We need a splash-proof box for a spraying drone's circuit board and flight controller; its lid comes separately. 100 a year. Origin: hub centre on the floor plate, x forward, heights in mm.

- Board: octagon, 120 across flats, flats at 22.5°, corners cut back by 18 mm circles centred at radius 66; top at 12. Its plug sockets overhang the flats by 1. The flight controller on it reaches 33 with its plugs. Four 6 mm spacers at radius 47, on the diagonals.
- A 13 × 5 plug enters through each of the eight flats, centred at 15.
- Floor: M3 threads under the plate at (10, 10) and (-10, -10); grommet at (57, 0), its flange 16 mm across and 2 mm high, its bore 8 mm with one 2.5 mm cable.
- Cables, laid in from above: 6.5 mm at 157.5° and 202.5°, height 32; a 3 mm pair at 22.5°, 4.5 to its left, height 33; 2.5 mm forward at y = -8, height 26; 2.5 mm fore and aft, height 45.5.
- Arms end at radius 83.5. A plate at 40 to 42 will be cut to suit your outline; the deck is at 67.

Water that gets in must drain.

Eight plug windows in one thin wall would need a costly mould with slides; the six cable slots, open to the rim, would not. At 100 a year the box is printed in PA12 nylon, which needs no tool.

- **Shape:** an octagon, 123 mm inside across flats, so the board fits with 1.5 mm at its flats, 0.5 mm at its sockets and 1.25 mm at the screw bosses. The wall is 1.6 mm.
- **Height:** 47 mm. The rim stands 5 mm above the upper plate, so water on that plate stays outside.
- **Plugs:** windows of 13.6 × 5.6 mm, which each plug nearly fills.
- **Cables:** slots open to the rim, so made-up cables are laid in instead of threaded. The lid has to close the deep ones.
- **Lid screws:** four 7.5 mm bosses with 2.3 mm pilots, tucked into the diagonal corners where the board is cut back.
- **Floor:** 6.6 mm holes locate the box on the spacers, and two M3 screws hold it down. A 16.6 mm hole fits round the grommet. The floor is 1.6 mm thick, 0.4 mm lower than the flange, so all but a film of water drains through the grommet's bore, where the box also breathes.

CAD program (CadQuery, mm):

```python
"""Electronics box. z = 0 lies 20 mm above the floor plate, so the brief's heights are 20 more than z here."""

import math

import cadquery as cq

CLEAR = {3: 3.4, 4: 4.5, 5: 5.5}  # clearance holes for metric screws
ARMS = 8
ARM_STEP = 360 / ARMS
CLAMP_H = 20
CABLE_HOLE = 12
CABLE_HOLE_R = 57
BOARD_T = 2
BOARD_LIFT = 10
BOARD_SCREW_R = 47
BOARD_TOP = -CLAMP_H + BOARD_LIFT + BOARD_T
AUX_PADS = (2, 7)
MR30_W = 13
MR30_H = 6
MAIN_WIRE = 6.5
AUX_WIRE = 3
SIGNAL_WIRE = 2.5
INLET_H = 16
MAIN_Z = CLAMP_H - INLET_H / 2
WIRE_CLIP_Z = 13
BOX_INSIDE, BOX_CORNER, BOX_WALL, BOX_TOP, BOX_PLAY = 61.5, 10, 1.6, 27, 0.3  # inside: from the middle to a flat
BOX_BOSS_R = 62
BOX_BOSS_D = 7.5
BOX_PILOT = 2.3
BOX_PILOT_DEPTH = 10
COMPASS_ENTRY, DECK_ENTRY_Z = (-8, 6), BOX_TOP - 1.5  # y and z of the compass's cable at the wall; z of the deck's two cables
MANIFOLD_SCREW = 10
PACK_WEDGES = (3, 4)


def box_block(z, grow=0):
    """The inside of the electronics box, grown by that much all round in plan and standing on z."""
    return (
        cq.Workplane("XY", origin=(0, 0, z))
        .polygon(ARMS, 2 * (BOX_INSIDE + grow) / math.cos(math.pi / ARMS))
        .extrude(CLAMP_H + BOX_TOP)
        .edges("|Z")
        .fillet(BOX_CORNER + grow)
    )


# turn about z, y, z, width, thickness
DEEP_ENTRIES = [
    *(((k + 0.5) * ARM_STEP, 0, MAIN_Z, MAIN_WIRE, MAIN_WIRE) for k in PACK_WEDGES),
    (ARM_STEP / 2, sum(AUX_PADS) / 2, WIRE_CLIP_Z, 2 * AUX_WIRE + 0.4, AUX_WIRE),
    (0, COMPASS_ENTRY[0], COMPASS_ENTRY[1], SIGNAL_WIRE + 1, SIGNAL_WIRE),
]
RIM_ENTRIES = [(turn, 0, DECK_ENTRY_Z, SIGNAL_WIRE, SIGNAL_WIRE) for turn in (0, 180)]

top = cq.Workplane("XY", origin=(0, 0, BOX_TOP))
floor = cq.Workplane("XY", origin=(0, 0, -CLAMP_H))

box = box_block(-CLAMP_H, BOX_WALL).cut(box_block(BOX_WALL - CLAMP_H))

bosses = top.polarArray(BOX_BOSS_R, 45, 360, 4)
box = box.union(bosses.circle(BOX_BOSS_D / 2).extrude(-(CLAMP_H + BOX_TOP), combine=False))
pilots = top.polarArray(BOX_BOSS_R, 45, 360, 4)
box = box.cut(pilots.circle(BOX_PILOT / 2).extrude(-BOX_PILOT_DEPTH, combine=False))

# the board's spacers locate it
spacers = floor.polarArray(BOARD_SCREW_R, 45, 360, 4)
box = box.cut(spacers.circle(3 + BOX_PLAY).extrude(BOX_WALL, combine=False))
screws = floor.pushPoints([(MANIFOLD_SCREW, MANIFOLD_SCREW), (-MANIFOLD_SCREW, -MANIFOLD_SCREW)])
box = box.cut(screws.circle(CLEAR[3] / 2).extrude(BOX_WALL, combine=False))
# round the grommet; the box drains and breathes here
grommet = floor.pushPoints([(CABLE_HOLE_R, 0)])
box = box.cut(grommet.circle(CABLE_HOLE / 2 + 2 + BOX_PLAY).extrude(BOX_WALL, combine=False))

# a supply plug fills each
plugs = (
    cq.Workplane("XY", origin=(0, 0, BOARD_TOP + MR30_H / 2))
    .polarArray(BOX_INSIDE, ARM_STEP / 2, 360, ARMS)
    .box(4 * BOX_WALL, MR30_W + 2 * BOX_PLAY, MR30_H - 1 + 2 * BOX_PLAY)
)
box = box.cut(plugs)

for turn, y, z, width, thickness in DEEP_ENTRIES + RIM_ENTRIES:
    entry = (
        cq.Workplane("XY")
        .box(BOX_INSIDE, width + 2 * BOX_PLAY, BOX_TOP, centered=(False, True, False))
        .translate((BOARD_SCREW_R, y, z - thickness / 2 - BOX_PLAY))
        .rotate((0, 0, 0), (0, 0, 1), turn)
    )
    box = box.cut(entry)

result = box
```
